Inside the mouth of a 16 A fuse holder, this part locks a removable cap and takes the current from it. From the housing's front face: the cap's boss comes in to 1.8 mm; the housing grips a 9.12 mm diameter from 7.2 to a step at 12, with keys 22 degrees wide and 1.4 high on that step at 90 and 270 degrees; a 3.7 mm keyway at 180 degrees leads out along a barrel, where a terminal's tongue, 1.2 mm wide, presses in from 25.5 to 27.5 and pulls back with 88 N. Forward, the terminal stops on the housing's shoulder at 20 and so holds this part against the cap's pull; solder joins the two from 20.5 to 26.3. The cap is 8.2 mm across, with two opposite lugs 2.4 wide and 0.5 thick that reach 4.95 off the axis. Locked, their front faces stand at 5.1, at 40 and 220 degrees, each pulling forward with up to 57 N; the cap can be pressed 1.1 mm further, must open within a quarter turn, and its lugs may not pass 90 or 270 degrees. Yearly need: 500,000.

Between a cap of 8.2 mm and a seat of 9.12 there is room for a wall of 0.4 mm. I notch C260 strip in a progressive die, curl it to 9.2 mm and tin it; the open seam lets it spring into its seat.

Each J slot has an entry 44 degrees wide for a lug that spans 33, a 70 degree way round, and a seat at 5.1. A hump of 0.6 mm keeps the lug in until the cap is pressed. The slot's floor at 7.1 leaves 0.4 mm behind the pressed lug.

The strip in front of the seat is 2.8 mm deep. With the lug 1.6 mm from its root, bending is 57 x 1.6 / 0.52 = 175 MPa.

Two notches fit the keys and stop the tube from turning. The tail, 42 degrees wide, carries the whole current through 1.3 mm². Its eye takes the tongue, and a 1.2 mm bridge behind it takes the pull.

CAD program (CadQuery, mm):

```python
"""Bayonet tube. z = 0 is the housing's front face, and z runs inward."""

import cadquery as cq

SLOT_PLAY = 0.1
WINDOW_Z = 25.5
TONGUE_L = 2
TUBE_T, TUBE_D, TUBE_FRONT = 0.4, 9.2, 2.3
ENTRY_AT, ENTRY_ARC, LEAD_IN = -30, 44, 0.4
TUBE_END, TUBE_SEAM, TAIL_ARC, EYE_ARC, EYE_BRIDGE = 12, 4, 42, 19, 1.2
KEYS_AT, KEY_ARC, KEY_L = (90, 270), 24, 1.5  # notches that key it in the body
LOCK_TURN, SEAT_Z, SEAT_ARC, HUMP, SLOT_FLOOR = 70, 5.1, 42, 0.6, 7.1
TAIL_END = WINDOW_Z + TONGUE_L + EYE_BRIDGE
TUBE_R = TUBE_D / 2 - TUBE_T


def sector(r0, r1, z0, z1, middle, arc):
    """A piece of a ring about z."""
    return (
        cq.Workplane("XZ")
        .polyline([(r0, z0), (r1, z0), (r1, z1), (r0, z1)])
        .close()
        .revolve(arc, (0, 0, 0), (0, 1, 0))
        .rotate((0, 0, 0), (0, 0, 1), middle - arc / 2)
    )


r0, r1 = TUBE_R, TUBE_D / 2
tube = sector(r0, r1, TUBE_FRONT, TUBE_END, ENTRY_AT + 180, 360 - TUBE_SEAM)
for entry in (ENTRY_AT, ENTRY_AT + 180):  # J slots: way in, way round, seat
    for z, turn, arc in ((0, 0, ENTRY_ARC), (SEAT_Z + HUMP, LOCK_TURN / 2, LOCK_TURN), (SEAT_Z, LOCK_TURN, SEAT_ARC)):
        tube = tube.cut(sector(r0 - 1, r1 + 1, z, SLOT_FLOOR, entry + turn, arc))
tube = tube.faces("<Z").edges("%LINE").chamfer(LEAD_IN)
for angle in KEYS_AT:
    tube = tube.cut(sector(r0 - 1, r1 + 1, TUBE_END - KEY_L, TUBE_END, angle, KEY_ARC))
tube = tube.union(sector(r0, r1, TUBE_END, TAIL_END, 180, TAIL_ARC))
tube = tube.cut(sector(r0 - 1, r1 + 1, WINDOW_Z - SLOT_PLAY, TAIL_END - EYE_BRIDGE, 180, EYE_ARC))

result = tube
```
